Please design the middle piece of a two-axis joint. It lets an ultrasonic probe settle square on a wall under water, and it is also the stop for both swings: 15° each way.

From the point where the axes cross:
- Outer fork: inner faces 50.4 mm apart, arms 16 mm high, running aft from 5.5 mm ahead. On the level axis, pivot screws with 3.5 mm dogs stand 3 mm inside each face.
- Probe sleeve: 28 mm across, running fore and aft through the ring. It turns about the upright axis on two M5 × 10 dog-point screws, whose 3 mm dogs enter holes in its top and bottom.
- Foot plate: fixed on the sleeve, its back 14 mm ahead, reaching 32 mm to each side.

The wall pushes back with 93 N, or with 3.7 N m at a stop. Sea water and grit; one per vehicle, 300 a year.

Both stops come from the shape itself. The window is 31.7 mm wide, so the 28 mm sleeve meets its edges at 15°. Notches in the sides are 19.2 mm high, so they meet the 16 mm arms at 15°. There are no stop screws to set or lose.

The ring is 10 mm thick. At full swing the foot plate's back still clears it by more than a millimetre. Square-edged fork arms would be in its way when both swings combine: with the probe fully to one side and more than about 7.5° up, the plate's back would strike the front of an arm before the ring stops it. So the fork's designer is asked for a 2.5 mm bevel at 45° along the upper front edges of both arms, which leaves the plate about half a millimetre with both swings at their stops. The ring needs no change for it: its notches meet the arms 7 mm aft of the level axis, well away from the bevels.

On the level axis, raised pads reach to 0.2 mm from the fork, and the dogs run 2.8 mm deep in 3.6 mm holes. At a stop each dog presses with about 250 N: 26 MPa on its bearing area, which acetal stands. Straight thrust bends the sides at under 3 MPa.

The upright pivot screws thread into the ring above and below the window. The holes widen to 5.5 mm outside the thread, so the screws sink in and leave nothing to snag. Milled from acetal plate, it runs wet on stainless pins without grease.

The part in CadQuery (millimetres):

```python
"""Gimbal ring, drawn lying flat. The axes cross at the origin: X is the level axis, Y the upright one, and Z points ahead."""

import math
import cadquery as cq

SWING = 15
FORK_H = 16
FORK_IN = 25.2
GIMBAL_R, GIMBAL_T, GIMBAL_LOBE, SLEEVE_R = 29, 10, 35, 14
SIDES = (-1, 1)  # bottom, top


def sin(angle):
    return math.sin(math.radians(angle))


def cos(angle):
    return math.cos(math.radians(angle))


WINDOW_X = SLEEVE_R / cos(SWING) + GIMBAL_T / 2 * sin(SWING) / cos(SWING)
NOTCH = (FORK_H / 2 + GIMBAL_T / 2 * sin(SWING)) / cos(SWING)

# corners (x, y, rounding radius)
quarter = [
    (FORK_IN - 0.2, 4.5, 0),
    (FORK_IN - 1.7, 6.5, 1.5),
    (FORK_IN - 1.7, NOTCH, 1.5),
    (GIMBAL_R, NOTCH, 0),
    (GIMBAL_R, 16, 4),
    (13, 25, 5),
    (11, GIMBAL_LOBE, 6),
]
right = [(x, -y) for x, y, r in quarter[::-1]] + [(x, y) for x, y, r in quarter]
left = [(-x, y) for x, y in right[::-1]]

ring = cq.Workplane("XY").polyline(right + left).close().extrude(GIMBAL_T / 2, both=True)
for x, y, r in quarter:
    if r:
        ring = (
            ring.edges("|Z")
            .filter(lambda e: abs(abs(e.Center().x) - x) < 1e-3 and abs(abs(e.Center().y) - y) < 1e-3)
            .fillet(r)
        )

window = (
    cq.Workplane("XY")
    .rect(2 * WINDOW_X, 2 * (SLEEVE_R + 0.2))
    .extrude(GIMBAL_T, both=True)
    .edges("|Z")
    .fillet(11)
)
ring = ring.cut(window)
ring = ring.cut(cq.Workplane("YZ").circle(3.6 / 2).extrude(GIMBAL_R, both=True))
ring = ring.cut(cq.Workplane("XZ").circle(5 / 2).extrude(GIMBAL_LOBE, both=True))
for s in SIDES:
    ring = ring.cut(cq.Workplane("XZ", origin=(0, s * GIMBAL_LOBE, 0)).circle(5.5 / 2).extrude(s * 10))

result = ring
```
